Second in the gear train of a model servo, this gear turns freely on a 1.4 mm steel shaft and rests on its shoulder, 1.6 across, at z = 0. It is driven at 730 rpm by an acetal pinion 5.7 mm away (8 teeth, module 0.25, shift 0.7, 2.72 over the tips, z = -0.1 to 1.0) that turns 4.63 times faster, and on the same centres drives a wheel three times slower (24 teeth, module 0.355, shift -0.64, 8.82 across, z = 1.0 to 3.0). Another wheel passes below at z = -0.1, the output gear starts at 3.15 and the housing's bore has a radius of 4.98; gusts load it with 43 mN m, its play is felt at the control surface, the air is damp, and 30,000 are needed a year.

Damp air and play decide the material. PPS with 40 % glass hardly swells or shrinks, so the bore can be held to 1.43, only 0.03 over the shaft, and the teeth keep their strength.

The ratios give a 37-tooth wheel and an 8-tooth pinion, moulded in one piece. The wheel is 9.6 mm across, 0.18 clear of the housing, and 0.9 thick, so that it passes 0.1 under the driven wheel. The pinion runs up to z = 3 and meets that wheel over its 2 mm face, less a 0.2 chamfer at the top. Its teeth carry 43 / 1.33 = 32 N in a gust.

The shoulder is only 0.1 wide, so the lower rim of the bore has no chamfer; one would leave nothing to stand on. Between hub and rim the underside is dished by 0.1, and a pocket 0.35 deep sinks the gate mark.

The part in FreeCAD (millimetres):

```python
"""Gear B. The rim of its bore lies on the shaft's shoulder, so the lead-in is on the shaft."""

import FreeCAD as App
import Part
from FreeCAD import Vector
from math import acos, cos, pi, radians, sin, tan

SMALL_LEAD_IN = 0.2
PRESSURE_ANGLE, BACKLASH = 20, 0.04  # backlash of a pair; the shifts give 0.01 more at the mesh with the acetal pinion, which grows with heat
WHEEL_B = (0.25, 37, -0.44, 9.6, 8.96, 8.5)
PINION_B = (0.355, 8, 0.7, 3.88, 2.67, 2.44)
FACE_B = 0.9
GEAR_B_H = 3
CLOSE_GAP = 0.03  # bore over shaft; the gear's play is felt at the control surface, and its resin hardly shrinks or swells
HUB_RING_D, RIM_W, DISH = 2.4, 0.4, 0.1  # each wheel is dished underneath, so that it bears on its hub ring
GATE_R, GATE_POCKET_D, GATE_POCKET_DEPTH = 2.4, 1.4, 0.35  # a pocket sinks the gate mark
POT_SHAFT_D = 1.4


def polar(r, angle):
    return Vector(r * cos(angle), r * sin(angle), 0)


def tip_radius(gear):
    return gear[3] / 2


def root_radius(gear):
    return gear[5] / 2


def spline(points):
    curve = Part.BSplineCurve()
    curve.interpolate(points)
    return curve.toShape()


def bezier(points):
    curve = Part.BezierCurve()
    curve.setPoles(points)
    return curve.toShape()


def gear_outline(gear, turned=0):
    """Involute spur teeth, one of them on +x before the outline is turned; a full round root runs tangent into each two flanks."""
    module, teeth, shift, _, form_d, _ = gear
    pressure, pitch = radians(PRESSURE_ANGLE), 2 * pi / teeth
    base, root, tip = module * teeth / 2 * cos(pressure), root_radius(gear), tip_radius(gear)
    at_base = (pi / 2 + 2 * shift * tan(pressure) - BACKLASH / module / 2) / teeth + tan(pressure) - pressure
    start = max(base, form_d / 2)
    radii = [start + (tip - start) * share for share in (0, 0.03, 0.12, 0.35, 0.65, 1)]
    flank = [(r, at_base - tan(acos(base / r)) + acos(base / r)) for r in radii]
    foot = flank[0][1]
    lean = foot - acos(base / start)
    handle = (start * cos(pitch / 2 - foot) - root) / cos(pitch / 2 - lean) * 4 / 3
    edges = []
    for k in range(teeth):
        middle = radians(turned) + k * pitch
        edges.append(spline([polar(r, middle - half) for r, half in flank]))
        edges.append(Part.Arc(*(polar(tip, middle + side * flank[-1][1]) for side in (-1, 0, 1))).toShape())
        edges.append(spline([polar(r, middle + half) for r, half in reversed(flank)]))
        left, right = polar(start, middle + foot), polar(start, middle + pitch - foot)
        edges.append(bezier([left, left - polar(handle, middle + lean), right - polar(handle, middle + pitch - lean), right]))
    return Part.Face(Part.Wire(edges))


def end_chamfer(radius, top, size):
    """What a chamfer takes from the upper end of teeth or a spline."""
    corners = [
        Vector(radius - size, 0, top),
        Vector(radius + size, 0, top - 2 * size),
        Vector(radius + size, 0, top),
    ]
    section = Part.Face(Part.makePolygon(corners + corners[:1]))
    return section.revolve(Vector(0, 0, 0), Vector(0, 0, 1), 360)


wheel = WHEEL_B
face = FACE_B
pinion = PINION_B
height = GEAR_B_H
bore = POT_SHAFT_D + CLOSE_GAP

tooth_ends = end_chamfer(tip_radius(pinion), height, SMALL_LEAD_IN)

gear = gear_outline(wheel).extrude(Vector(0, 0, face))
pinion_outline = gear_outline(pinion).translated(Vector(0, 0, face))
gear = gear.fuse(pinion_outline.extrude(Vector(0, 0, height - face))).removeSplitter()
gear = gear.cut(tooth_ends)

dish = Part.makeCylinder(root_radius(wheel) - RIM_W, DISH)
dish = dish.cut(Part.makeCylinder(HUB_RING_D / 2, DISH))
gear = gear.cut(dish)
gear = gear.cut(Part.makeCylinder(GATE_POCKET_D / 2, GATE_POCKET_DEPTH, Vector(0, GATE_R, 0)))
gear = gear.cut(Part.makeCylinder(bore / 2, height))

result = gear
Part.show(result)
```
